Three of these gears share the load in the fast stage of a robot joint's reducer. That makes 4,500 a year.

- Mesh with a 24-tooth sun and a fixed 78-tooth ring, both module 0.5 and 20 degrees, at a centre distance of 12.75 mm from the joint's axis.
- Run directly on a needle cage, 4 × 7 × 3.5 mm, on a hardened pin.
- Fit a carrier window 4.0 mm wide, together with two 0.2 mm thrust washers and 0.05 mm of float at each side.
- The sun overlaps the gear over 3.35 mm of its width.
- Peak load is 155 N at each mesh, in both directions; speed on the pin is about 3,600 rpm.
- The sun's and ring's teeth each give up 0.015 mm for backlash. Each mesh should have 0.03 mm.
- Grease lubrication.

The tooth count follows from the neighbours: (78 − 24) / 2 = 27, with a tip diameter of 14.5 mm. The window, less washers and float, leaves a width of 3.5 mm.

The root stress is about 155 / (3.35 × 0.5 × 0.35) = 265 MPa, and it reverses, because one side of each tooth works against the sun and the other against the ring. The bore is also the needles' outer raceway. Both need a hard surface over a tough core, so the gear is 16MnCr5, turned, hobbed and case-hardened.

The 7 mm bore is ground round after hardening, so the needles run on it without a separate race. It leaves 2.6 mm of steel under the tooth roots.

Each tooth is thinned by 0.015 mm, its half of the backlash. Chamfers of 0.2 mm at the bore and tips keep burrs away from the needles and washers.

The model, in CadQuery:

```python
"""First planet."""

import math
import cadquery as cq

edge = 0.2
module, pressure_angle, thinning = 0.5, 20, 0.015  # each tooth is thinned, so a mesh has 0.03 of backlash; the gears run in grease
planet1_teeth = 27
planet1_w = 3.5
needle_d = 7


def polar(r, angle):
    return r * math.cos(math.radians(angle)), r * math.sin(math.radians(angle))


def tip_d(teeth):
    return module * (teeth + 2)


def root_d(teeth):
    return module * (teeth - 2.5)


def base_d(teeth):
    return module * teeth * math.cos(math.radians(pressure_angle))


def flank(teeth, d, thin):
    """Half the angle that an involute tooth spans at diameter d."""
    involute = lambda a: math.tan(a) - a
    half = (math.pi * module / 2 - thin) / (module * teeth) + involute(math.radians(pressure_angle))
    return math.degrees(half - involute(math.acos(min(base_d(teeth) / d, 1))))


def toothed(teeth, inner_d, outer_d, thin):
    """The outline of a spur gear between two diameters, one tooth on +X."""
    step = 360 / teeth
    start_d = max(inner_d, base_d(teeth))  # under the base circle lies the rounded root
    middle_d = 0.6 * start_d + 0.4 * outer_d
    side = lambda k, way, d: polar(d / 2, k * step + way * flank(teeth, d, thin))
    outline = cq.Workplane("XY").moveTo(*side(0, -1, start_d))
    for k in range(teeth):
        outline = (
            outline
            .threePointArc(side(k, -1, middle_d), side(k, -1, outer_d))
            .threePointArc(polar(outer_d / 2, k * step), side(k, 1, outer_d))
            .threePointArc(side(k, 1, middle_d), side(k, 1, start_d))
            .threePointArc(polar(inner_d / 2, (k + 0.5) * step), side(k + 1, -1, start_d))
        )
    return outline.close()


def spur(teeth):
    """The outline that a hob leaves; the blank gives the tips."""
    return toothed(teeth, root_d(teeth), tip_d(teeth) + 0.1, thinning)


teeth = planet1_teeth
width = planet1_w

blank = (
    cq.Workplane("XY")
    .circle(tip_d(teeth) / 2)
    .circle(needle_d / 2)
    .extrude(-width)
    .faces("|Z")
    .edges()
    .chamfer(edge)
)

result = blank.intersect(spur(teeth).extrude(width + 1, both=True))
```
